Please design the neck that joins a toy robot's head to its shoulder cap. The head weighs under 10 g and does not turn.

Take the centre of the cap's flat top as datum, with y to the back. The top is 22 mm wide and 20 mm deep, in 0.2 mm sheet. It has a 12 mm hole in the middle, through which the assembler folds the head's fixings. The cap will be pierced to suit your part.

The head's underside is 25 × 20 mm and should sit 2 to 3.5 mm above the cap. Two tongues, 3 mm wide and 0.2 mm thick, come down from it at y ±4.5 and are folded outwards under whatever they pass through, ending at y ±6.5.

The neck is seen from all sides and painted black. We build 2,000 robots a year.

A shallow cup, open downwards, gives the head a flat seat and leaves room inside for its folded tongues. It is drawn in one stroke from a round blank of 0.2 mm DC01, which is soft enough for the draw.

The cup is 18 mm across, so it stays on the flat of the cap's top at front and back. It is 2.5 mm high, with a 0.7 mm outer edge radius.

Two slots of 3.3 × 0.5 mm at y ±4.5 take the head's tongues. The draw leaves a flange, which is trimmed flat to an edge with four lugs, a quarter turn apart. A wiping die then turns it down in line with the wall, and the lugs become tabs. They go through the cap and fold inwards to a radius of about 6.7 mm. The access hole's radius is 6 mm, so they do not cover it, and the head can still be fixed after the neck.

CAD program (FreeCAD, mm):

```python
"""Neck."""

import FreeCAD as App
import Part
from FreeCAD import Vector
from math import cos, degrees, radians, sin

TIN = 0.2
FOLD_R = TIN / 2  # inside, at tabs
TAB_W = 3
TAB_L = 2
SLOT_L, SLOT_W = 3.3, 0.5
CUP_TABS = 4  # round the rim
NECK_D, NECK_H, NECK_EDGE_R = 18, 2.5, 0.7
NECK_TAB_Y = 4.5
Z = Vector(0, 0, 1)
SIDES = (1, -1)


def line(a, b):
    """A straight edge on XZ, between (x, z) points."""
    return Part.LineSegment(Vector(a[0], 0, a[1]), Vector(b[0], 0, b[1])).toShape()


def arc(x, z, r, start, end):
    """An arc on XZ about (x, z), its angles from +x towards +z."""
    angles = [radians(a) for a in (start, (start + end) / 2, end)]
    return Part.Arc(*[Vector(x + r * cos(a), 0, z + r * sin(a)) for a in angles]).toShape()


def cup_with_flange(d, h, edge_r, through=TIN):
    """A round cup, its rim folded inwards all the way round."""
    outside, inside = d / 2, d / 2 - TIN
    r = (d - TIN) / 2
    tip = r - TAB_L * (1 + TAB_L / 2 / r)
    top, under = -through, -through - TIN  # faces of the folded sheet
    edge_x, edge_z = outside - edge_r, h - edge_r
    fold_x, fold_z = inside - FOLD_R, top + FOLD_R
    section = Part.Wire([
        line((0, h), (edge_x, h)),
        arc(edge_x, edge_z, edge_r, 90, 0),
        line((outside, edge_z), (outside, fold_z)),
        arc(fold_x, fold_z, FOLD_R + TIN, 0, -90),
        line((fold_x, under), (tip, under)),
        line((tip, under), (tip, top)),
        line((tip, top), (fold_x, top)),
        arc(fold_x, fold_z, FOLD_R, -90, 0),
        line((inside, fold_z), (inside, edge_z)),
        arc(edge_x, edge_z, edge_r - TIN, 0, 90),
        line((edge_x, h - TIN), (0, h - TIN)),
        line((0, h - TIN), (0, h)),
    ])
    return Part.Face(section).revolve(Vector(0, 0, 0), Z, 360)


def tab_gaps(d):
    """The wedges below the rim that part the flange into tabs, the first tab at +x."""
    spread = degrees(TAB_W / d) * 1.8
    pitch = 360 / CUP_TABS
    wedge = Part.makeCylinder(d, 1, Vector(0, 0, -1), Z, pitch - spread)
    return [wedge.rotated(Vector(0, 0, 0), Z, spread / 2 + i * pitch) for i in range(CUP_TABS)]


def openings(places, low, high):
    """Rectangular punches along z, each ((x, y), (width, depth))."""
    return [
        Part.makeBox(width, depth, high - low, Vector(x - width / 2, y - depth / 2, low))
        for (x, y), (width, depth) in places
    ]


HEAD_SLOTS = [((0, side * NECK_TAB_Y), (SLOT_L, SLOT_W)) for side in SIDES]

neck = cup_with_flange(NECK_D, NECK_H, NECK_EDGE_R)
for cutter in tab_gaps(NECK_D) + openings(HEAD_SLOTS, 0, NECK_H):
    neck = neck.cut(cutter)

result = neck
Part.show(result)
```
